Design the hull's left side, which carries track and flipper drives; 40 yearly, outdoors, hosed.

Datum: front axle, outer face; (y back, z up), mm. Inner neighbours start 12 in.

- Shaft: bearing 37, 7 deep; seal 28 × 4 inside; cover 4×M3, circle 48.
- Pinion, inside: bearing 32 × 7 at (54.1,-26). Its motor mount: M4 (87.1,-9), (87.1,-43), (64.1,9); dowels 6 at (87.1,-33), (74.1,3.5). Tooth force 2.4 kN.
- Rear carrier (450,0): spigot 48, 4×M5, circle 64, slides ±3; seal line 66 × 60.
- Battery box: M4 y124/264, z±15; socket 16 (194,1).
- Skid: M4 y124/335, z-34.
- Crossbeam: M4 (164/176,33).
- Floor z-51: M4 y-8/76/124/170/264/335/412/490; dowels y34/451.
- Decks z39: M4 y34/80/124/264/335/412/490; dowel y10.
- Nose y-47: M4 z-11/11/32; dowel z0. Its chin fills the corner below (-47,-23), (-27,-44), (-17.5,-44).
- Tail y510: M4 z-41/-16/9; dowel z-28.5.

Edge dowels: 4. Both screw circles start at 45 degrees.

Two bearings and a sliding axle must stay in line, so the wall is one 12 mm plate of 6061, milled on both faces and painted.

It stays solid round both axles and the pinion. Between them, five pockets go in from the inside and leave a 3 mm skin. The 10 mm ribs at y 124, 264 and 335 stand where the battery box, skid, floor and deck screws need thread.

The shaft's bearing seat is 7 deep from outside and ends on a shoulder round the 28 mm seal bore. The pinion's seat opens inward only, and 4 mm of wall stays behind it, so no water gets in there.

At the rear, the opening is 54 × 48 and the screw slots are 12 × 6, which gives the carrier its 3 mm each way. A groove 2.7 wide and 1.5 deep round them takes an O-ring. Slots of 13 × 7 would leave only 0.6 mm of wall between the opening and each slot, 12 mm high, and the cutter could bend or tear it. Slots of 12 × 6 leave 1.1 mm, and the M5 screws still slide 3 mm each way. The lower front corner follows the chin, with 0.25 mm clear of its foot.

Edge threads and dowel holes are made in a jig.

CAD program (build123d, mm):

```python
"""Left wall. x points outward, y back and z up, from the ground under the front axle in the robot's middle; the brief's datum is at x = 122, z = 87."""

import math
from functools import cache
from types import SimpleNamespace as Sizes
from build123d import *

AXLE_Z, WHEELBASE = 87, 450
HULL_X, WALL, PLATE, SKIN = 122, 12, 10, 3
INNER_X, SEAM_X = HULL_X - WALL, HULL_X - WALL / 2
NOSE_Y, TAIL_Y = -57, 520
FLOOR_Z, SILL_Z, CHIN_Z, RIM_Z = 28, 36, 66, 126
CHIN_Y, CHIN_WALL = -29, 6
CHIN_FOOT_Y, CHIN_FOOT_Z, CHIN_SCREW_Y, CHIN_RELIEF = -17.5, 43, -23, 0.25
HULL_PIN = 4
HULL_PIN_IN = 6
GASKET = 1.5
SQUEEZE = 0.5
LID_Z = RIM_Z + GASKET - SQUEEZE
DECK_Z = 165
DECK_END = 170
REAR_DECK = 2
BEAM_W, BEAM_H = 24, 12
RIBS_Y, RIB = (124, 264, 335), 10
BOX_Y = 194
BOX_Z = 107
BOX_LEAD_Z = 88
SOCKET_D = 16
SKID_SCREW_Z = 53
WALL_BEARING_X = 115
SHAFT_COVER_T = 7.5
SHAFT_COVER_CIRCLE = 48
CARRIER_D = 48
CARRIER_CIRCLE = 64
TAKE_UP = 3
CARRIER_SLOT = 6  # for M5 screws; it leaves 1.1 of wall beside the carrier's opening
CARRIER_SEAL = Sizes(long=66, high=60, corner=10, cord=2, wide=2.7, deep=1.5)  # an O-ring's middle line and its groove
FLIPPER_GEARS = Sizes(module=2, wheel=42, pinion=18, wide=16, x=88, drop=26, backlash=0.15)
MOUNT_X = 76
MOUNT_LEGS = ((33, 17), (33, -17), (10, 35))
MOUNT_PINS = ((33, -7), (20, 29.5))
DOWEL_D, DOWEL_IN = 6, 7.5
PITCH = {2: 0.4, 2.5: 0.45, 3: 0.5, 4: 0.7, 5: 0.8, 6: 1, 12: 1, 16: 1}
CLEAR = {2.5: 2.9, 3: 3.4, 4: 4.5, 5: 5.5, 6: 6.6}  # ISO 273 medium
BEARINGS = {"6000": (10, 26, 8), "6004": (20, 42, 12), "6804": (20, 32, 7), "6805": (25, 37, 7), "6904": (20, 37, 9)}
LEAD = 0.5
TIGHT = 0.01


def sin(degrees):
    return math.sin(math.radians(degrees))


def cos(degrees):
    return math.cos(math.radians(degrees))


def bearing_seat(size):
    return BEARINGS[size][1] - TIGHT, BEARINGS[size][2]


PINION_Z = AXLE_Z - FLIPPER_GEARS.drop
PINION_Y = math.sqrt((FLIPPER_GEARS.module * (FLIPPER_GEARS.wheel + FLIPPER_GEARS.pinion) / 2) ** 2 - FLIPPER_GEARS.drop**2)
X, Y, Z = Vector(1, 0, 0), Vector(0, 1, 0), Vector(0, 0, 1)
FLIP = Rot(180, 0, 0)
CUT = Mode.SUBTRACT


def R(radius):
    """Marks a corner of an outline as rounded; a plain third figure is a chamfer."""
    return -radius


def outline(*corners):
    """The flat face through corners (x, y), (x, y, chamfer) or (x, y, R(radius))."""
    points, edges, ends = [Vector(c[0], c[1]) for c in corners], [], []
    for k, (corner, p) in enumerate(zip(corners, points)):
        size = corner[2] if len(corner) > 2 else 0
        a, b = (points[k - 1] - p).normalized(), (points[(k + 1) % len(points)] - p).normalized()
        half = a.get_angle(b) / 2
        back = size if size >= 0 else -size * cos(half) / sin(half)
        ends.append((p + a * back, p + b * back))
        if size > 0:
            edges.append(Edge.make_line(*ends[-1]))
        elif size < 0:
            edges.append(Edge.make_three_point_arc(ends[-1][0], p - (a + b).normalized() * size * (1 / sin(half) - 1), ends[-1][1]))
    edges += [Edge.make_line(a[1], b[0]) for a, b in zip(ends, ends[1:] + ends[:1]) if (a[1] - b[0]).length > 1e-6]
    face = Face(Wire.combine(edges)[0])
    return face if face.normal_at().Z > 0 else -face


def panel(x0, x1, y0, y1, radius=0):
    return outline(*((x, y, R(radius)) for x, y in ((x0, y0), (x1, y0), (x1, y1), (x0, y1))))


def oblong(long, wide, x=0, y=0):
    return panel(x - long / 2, x + long / 2, y - wide / 2, y + wide / 2, wide / 2)


def raise_up(faces, start, end, plane=Plane.XY, mode=Mode.ADD):
    """Extrudes sketch faces from start to end along the plane's normal."""
    faces = [plane.offset(min(start, end)) * f for f in (faces if isinstance(faces, list) else [faces])]
    extrude(faces, abs(end - start), dir=plane.z_dir, mode=mode)


def spun(*corners):
    return Solid.revolve(Plane.XZ * outline(*corners), 360, Axis.Z)


def drill(tool, places):
    """Cuts a hole at each place; a place's z points out of the material."""
    add([place * tool for place in places], mode=CUT)


def tapped(d, deep):
    """A blind thread, with the tap drill two pitches deeper."""
    core, end = (d - PITCH[d]) / 2, -deep - 2 * PITCH[d]
    return spun((0, 0), (d / 2, 0), (d / 2, -deep), (core, -deep), (core, end), (0, end - 0.6 * core))


def reamed(d, deep):
    """A blind dowel hole, with its pilot drilled deeper."""
    core, end = d / 2 - 0.09, -deep - 1.6
    return spun((0, 0), (d / 2, 0), (d / 2, -deep), (core, -deep), (core, end), (0, end - 0.36 * core))


def hole(d, deep, above=0):
    return spun((0, above), (d / 2, above), (d / 2, -deep), (0, -deep))


def seat(d, deep):
    """A bore with a lead-in."""
    return spun((0, 0), (d / 2 + LEAD, 0), (d / 2, -LEAD), (d / 2, -deep), (0, -deep))


def countersunk(d, deep, above=0):
    """For ISO 10642 heads, 2.24 d across."""
    return spun((0, above), (1.12 * d + above, above), (CLEAR[d] / 2, CLEAR[d] / 2 - 1.12 * d), (CLEAR[d] / 2, -deep), (0, -deep))


def facing(at, way, across=None):
    return Plane(at, x_dir=across, z_dir=way).location


def circle_of(d, count, z=0, start=0):
    return circle_at(d, [start + 360 * k / count for k in range(count)], z)


def circle_at(d, angles, z=0):
    return [Rot(0, 0, angle) * Pos(d / 2, 0, z) for angle in angles]


def sunk(places, deep):
    return [place * Pos(0, 0, -deep) for place in places]


def flipped(places):
    return [place * FLIP for place in places]


def within(frame, places):
    return [frame * place for place in places]


SIDES = (1, -1)
FLOOR_SCREWS = [facing((s * SEAM_X, y, FLOOR_Z), -Z) for s in SIDES for y in (-8, 76, RIBS_Y[0], DECK_END, *RIBS_Y[1:], 412, 490)]
FLOOR_SCREWS += [facing((x, y, FLOOR_Z), -Z) for x in (-84, 0, 84) for y in (CHIN_SCREW_Y, TAIL_Y - PLATE / 2)]
FLOOR_PINS = [facing((s * SEAM_X, y, SILL_Z), -Z) for s in SIDES for y in (34, 451)]
NOSE_PINS = [facing((s * SEAM_X, NOSE_Y + PLATE, AXLE_Z), -Y) for s in SIDES]
TAIL_PINS = [facing((s * SEAM_X, TAIL_Y - PLATE, 58.5), Y) for s in SIDES]
DECK_PINS = [Pos(s * SEAM_X, 10, RIM_Z) for s in SIDES]
HULL_PINS = FLOOR_PINS + NOSE_PINS + TAIL_PINS + DECK_PINS
NOSE_SCREWS = [facing((s * SEAM_X, NOSE_Y, z), -Y) for s in SIDES for z in (76, 98, 119)]
TAIL_SCREWS = [facing((s * SEAM_X, TAIL_Y, z), Y) for s in SIDES for z in (46, 71, 96)]
BEAM_SCREWS = [facing((s * HULL_X, DECK_END + dy, RIM_Z - BEAM_H / 2), X * s) for s in SIDES for dy in (-6, 6)]
DECK_SCREWS = [Pos(s * SEAM_X, y, DECK_Z - 7) for s in SIDES for y in (34, 80, RIBS_Y[0])] + [Pos(x, DECK_END - 6, DECK_Z - 7) for x in (-88, -30, 30, 88)]
LID_SCREWS = [Pos(s * SEAM_X, y, LID_Z + REAR_DECK) for s in SIDES for y in (*RIBS_Y[1:], 412, 490)]
LID_SCREWS += [Pos(x, y, LID_Z + REAR_DECK) for x in (-88, 0, 88) for y in (DECK_END + 6, TAIL_Y - PLATE / 2)]
BOX_SCREWS = [Pos(y - BOX_Y, z - BOX_Z, SKIN) for y in RIBS_Y[:2] for z in (72, 102)]
SKID_SCREWS_Y = (RIBS_Y[0], RIBS_Y[2])
MOUNT_FRAME = facing((MOUNT_X, PINION_Y, PINION_Z), X, Y)
MOUNT_SCREWS = [Pos(x, y, 6) * FLIP for x, y in MOUNT_LEGS]
MOUNT_FOOT = Pos(0, 0, INNER_X - MOUNT_X)
MOUNT_DOWELS = [MOUNT_FOOT * Pos(x, y) * FLIP for x, y in MOUNT_PINS]
SHAFT_COVER_SCREWS = circle_of(SHAFT_COVER_CIRCLE, 4, SHAFT_COVER_T, 45)


def on_side(side, y, z, x=0):
    """A frame on one side of the robot: z points outward, x to the nose."""
    return facing((side * x, y, z), X * side, -Y)


def box_frame(side):
    return facing((side * HULL_X, BOX_Y, BOX_Z), X * side, Y * side)


def on_level(places, z):
    return [Pos(p.position.X, p.position.Y, z) for p in places]


def only(places, test):
    return [p for p in places if test(p.position)]


def chin_inside(relief=0):
    """Where the inner faces of the nose meet, and the foot on which its chin stands on the floor. A wall stands clear of that foot by the relief."""
    slope = (CHIN_Z - SILL_Z) / (CHIN_Y - NOSE_Y)
    foot = CHIN_Y + CHIN_WALL * math.hypot(1, 1 / slope)
    return ((NOSE_Y + PLATE, SILL_Z + (foot - NOSE_Y - PLATE) * slope, R(10)), (foot - (CHIN_FOOT_Z - SILL_Z) / slope, CHIN_FOOT_Z, R(3.2)),
            (CHIN_FOOT_Y + relief, CHIN_FOOT_Z, R(2.2)), (CHIN_FOOT_Y + relief, SILL_Z))


def carrier_seal(out=0):
    """The outline so far outside the middle of an axle carrier's O-ring."""
    x, y = CARRIER_SEAL.long / 2 + out, CARRIER_SEAL.high / 2 + out
    return panel(-x, x, -y, y, CARRIER_SEAL.corner + out).outer_wire()


def side_wall(side):
    """A side wall with the seats of the flipper shaft, and the take-up slots of the rear axle inside their O-ring. The left one carries the flipper's drive."""
    outside, inside, front = side * HULL_X, side * INNER_X, on_side(side, 0, AXLE_Z, HULL_X)
    mine = lambda p: p.X * side > INNER_X and NOSE_Y + PLATE < p.Y < TAIL_Y - PLATE
    stations = [RIBS_Y[0], DECK_END, *RIBS_Y[1:], 412]
    half = lambda y: BEAM_W / 2 if y == DECK_END else RIB / 2
    with BuildPart() as wall:
        raise_up(outline((NOSE_Y + PLATE, RIM_Z), *chin_inside(CHIN_RELIEF), (TAIL_Y - PLATE, SILL_Z), (TAIL_Y - PLATE, RIM_Z)), inside, outside, Plane.YZ)
        bays = [panel(a + half(a), b - half(b), SILL_Z + 4, RIM_Z - 4, 8) for a, b in zip(stations, stations[1:])]
        bays += [panel(26, RIBS_Y[0] - RIB / 2, SILL_Z + 15, RIM_Z - 16, 8) if side < 0 else panel(96, RIBS_Y[0] - RIB / 2, SILL_Z + 4, RIM_Z - 4, 8)]
        raise_up(bays, inside, outside - side * SKIN, Plane.YZ, CUT)
        drill(seat(bearing_seat("6904")[0], HULL_X - WALL_BEARING_X), [front])
        drill(seat(28, WALL), [on_side(side, 0, AXLE_Z, INNER_X) * FLIP])
        drill(tapped(3, 6), within(front, sunk(SHAFT_COVER_SCREWS, SHAFT_COVER_T)))
        slots = [oblong(CARRIER_SLOT + 2 * TAKE_UP, CARRIER_SLOT, WHEELBASE + p.position.X, AXLE_Z + p.position.Y) for p in circle_of(CARRIER_CIRCLE, 4, start=45)]
        raise_up([oblong(CARRIER_D + 2 * TAKE_UP, CARRIER_D, WHEELBASE, AXLE_Z), *slots], inside, outside, Plane.YZ, CUT)
        groove = Face(carrier_seal(CARRIER_SEAL.wide / 2), [carrier_seal(-CARRIER_SEAL.wide / 2)])
        raise_up(Pos(WHEELBASE, AXLE_Z) * groove, outside - side * CARRIER_SEAL.deep, outside, Plane.YZ, CUT)
        drill(reamed(HULL_PIN - 0.02, HULL_PIN_IN), only(HULL_PINS, lambda p: p.X * side > 0))
        drill(tapped(4, 9.5), flipped(on_level(only(FLOOR_SCREWS, mine), SILL_Z)) + on_level(only(DECK_SCREWS, mine), RIM_Z))
        drill(tapped(4, 8.5), on_level(only(LID_SCREWS, mine), RIM_Z))
        drill(tapped(4, 11.5), sunk(only(NOSE_SCREWS + TAIL_SCREWS, lambda p: p.X * side > 0), PLATE))
        drill(countersunk(4, WALL), only(BEAM_SCREWS, mine))
        drill(tapped(4, 8.5), within(box_frame(side), sunk(BOX_SCREWS, SKIN)))
        drill(hole(4, WALL), [on_side(side, y, SKID_SCREW_Z, HULL_X) for y in SKID_SCREWS_Y])
        drill(hole(SOCKET_D, WALL), [on_side(side, BOX_Y, BOX_LEAD_Z, HULL_X)])
        if side > 0:
            drill(tapped(4, 8.5), within(MOUNT_FRAME, flipped(on_level(MOUNT_SCREWS, INNER_X - MOUNT_X))))
            drill(reamed(DOWEL_D - 0.02, DOWEL_IN), within(MOUNT_FRAME, MOUNT_DOWELS))
            drill(seat(*bearing_seat("6804")), [MOUNT_FRAME * MOUNT_FOOT * FLIP])
            drill(hole(28, BEARINGS["6804"][2] + 1), [MOUNT_FRAME * MOUNT_FOOT * FLIP])
    return wall.part


@cache
def make_left_wall():
    return side_wall(1)


result = make_left_wall()
```
